- Closes a servo bay under a wing panel and keeps the servo from dropping out. Depot staff remove it to change the servo.
- Datum: leading edge, flat underside, plane of the servo's arm; mm.
- The opening runs from 105 to 145 aft, 33.5 each side; within 12 of the middle it starts at 100.
- Screw posts for 2.2 tapping screws stand at 101 and 149 aft, 31 each side.
- The servo's underside is 1.8 up. A foam pad, 17 × 12 × 1.8, sits beneath it, centred 119.5 aft and 18.5 to port, and should be squeezed by a third.
- The arm's pin is 128 aft and 7.2 below the underside, in a clevis 5 wide that reaches 9.7 below there and, as it slopes with the rod, 10.3 below at its square rear end, 138 aft. The arm swings about 24°; its rod leaves aft to a pin at 197 aft, 11.6 below.
- Servo load 2 N in a hard landing; grass and stones outside.
- 200 a year: both panels have the same bay.

Most of this cover is a plain lid: a 56 × 70 mm plate, 0.9 mm thick, with 4 mm corners and four 2.5 mm screw holes. It laps the opening on all sides.

The arm needs room below the wing, so a narrow blister covers it, 12 mm wide and 12.8 deep with 0.8 mm walls. Its floor is 12 mm down inside, but curves up to 11.5 mm at the clevis's edges. That leaves 1.8 mm under them at the pin, and 1.2 mm at the clevis's rear end. A blister 1 mm shallower would leave less than 0.3 mm there. A print can be out by that much, and the aileron's linkage would then rub. The blister tapers forward for low drag and is open at the rear, where the rod comes out.

Inside, a pad seat stands 0.6 mm above the plate. The gap to the servo is then 1.2 mm, which squeezes the 1.8 mm foam by the third asked for and takes up print tolerance.

Printed PA12 makes plate, blister and seat in one piece and bends rather than cracks on a stone.

The part in CadQuery (millimetres):

```python
"""Servo cover. A plate with a blister over the arm, open at the rear."""

import math
import cadquery as cq

TIP_WALL = 0.8
AILERON_SERVO = (128, 123, 6.8)
COVER_X, COVER_HALF = (97, 153), 35
COVER_SCREWS = [(x, y) for x in (101, 149) for y in (-31, 31)]
WING_SERVO = (27, 10, 20, 14)
ARM_Z = 9.5


def oval(x, half, low, high, above, below, mid):
    """A section across X: two superellipses that meet at the widest line."""
    edges = []
    for rise, power in ((high - mid, above), (low - mid, below)):
        turns = [k * math.pi / 400 for k in range(401)]
        fine = [
            cq.Vector(
                x,
                half * math.copysign(abs(math.cos(t)) ** (2 / power), math.cos(t)),
                mid + rise * (math.sin(t) ** (2 / power) if 0 < k < 400 else 0),
            )
            for k, t in enumerate(turns)
        ]
        run = [0]
        for a, b in zip(fine, fine[1:]):
            run.append(run[-1] + (b - a).Length)
        points = [fine[0]]
        for k in range(1, 14):
            s = run[-1] * k / 14
            i = sum(r <= s for r in run) - 1
            points.append(fine[i] + (fine[i + 1] - fine[i]) * ((s - run[i]) / (run[i + 1] - run[i])))
        points.append(fine[-1])
        ends = [cq.Vector(0, 0, sign * rise).normalized() * (run[-1] / 14) for sign in (1, -1)]
        edges.append(cq.Edge.makeSpline(points, tangents=ends, parameters=list(range(15)), scale=False))
    return cq.Wire.assembleEdges(edges)


def even(rows, count):
    """Rows at even steps, on curves that pass through the given ones and never overshoot them."""
    steps = [math.hypot(b[0] - a[0], max(abs(v - u) for u, v in zip(a[1:4], b[1:4]))) for a, b in zip(rows, rows[1:])]
    rates = [[(v - u) / h for u, v in zip(a, b)] for a, b, h in zip(rows, rows[1:], steps)]
    slopes = [
        rates[0],
        *([2 * p * q / (p + q) if p * q > 0 else 0 for p, q in zip(a, b)] for a, b in zip(rates, rates[1:])),
        rates[-1],
    ]
    out = []
    for i in range(count):
        s, k = i * sum(steps) / (count - 1), 0
        while k < len(steps) - 1 and s > steps[k]:
            s, k = s - steps[k], k + 1
        t, h = s / steps[k], steps[k]
        out.append([
            (1 + 2 * t) * (1 - t) ** 2 * a + t * (1 - t) ** 2 * h * p + t * t * (3 - 2 * t) * b + t * t * (t - 1) * h * q
            for a, b, p, q in zip(rows[k], rows[k + 1], slopes[k], slopes[k + 1])
        ])
    return out


def lofted(rows, wall=0, count=12, ends=(0, 0)):
    """A smooth solid through rows. With a wall, the room inside it, whose ends lie further in (+) or out (-)."""
    rows = even(rows, count)
    inner = []
    for k, row in enumerate(rows):
        a, b = rows[max(k - 1, 0)], rows[min(k + 1, count - 1)]
        side, low, high = (wall * math.hypot(1, (b[i] - a[i]) / (b[0] - a[0])) for i in (1, 2, 3))
        inner.append([row[0], row[1] - side, row[2] + low, row[3] - high, *row[4:]])
    inner[0][0] += ends[0]
    inner[-1][0] -= ends[1]
    return cq.Workplane(obj=cq.Solid.makeLoft([oval(*row) for row in inner]))


PAD_AT = (AILERON_SERVO[0] - 8.5, -ARM_Z - 9, AILERON_SERVO[2] - WING_SERVO[1] / 2 - 1.2)  # 1.2 under the servo's case
SERVO_PAD = (17, 12, 1.8)  # squeezed by a third

blister = [
    (104, 2, -2.5, 2, 2, 2, 0),
    (110, 5, -8.5, 3, 2, 2.4, 0),
    (122, 6, -12.8, 3, 2, 3, 0),
    (140, 6, -12.8, 3, 2, 3, 0),
    (COVER_X[1], 5.6, -12.4, 3, 2, 3, 0),
]  # 1.2 under the clevis's rear corners

below_plate = cq.Workplane("XY", origin=(0, 0, -20)).box(200, 40, 19.5, centered=(False, True, False))

# seat of the foam pad
seat = (
    cq.Workplane("XY")
    .box(*SERVO_PAD[:2], 1, centered=(True, True, False))
    .edges("|Z")
    .fillet(1)
    .translate((PAD_AT[0], PAD_AT[1], PAD_AT[2] - 1))
)

screws = cq.Workplane("XY", origin=(0, 0, -2)).pushPoints(COVER_SCREWS).circle(2.5 / 2).extrude(3)

cover = (
    cq.Workplane("XY", origin=(sum(COVER_X) / 2, 0, -0.9))
    .box(COVER_X[1] - COVER_X[0], 2 * COVER_HALF, 0.9, centered=(True, True, False))
    .edges("|Z")
    .fillet(4)
    .union(lofted(blister, 0, 8).intersect(below_plate))
    .cut(lofted(blister[1:], TIP_WALL, 8, ends=(1, -1)))
    .union(seat)
    .cut(screws)
)

result = cover
```
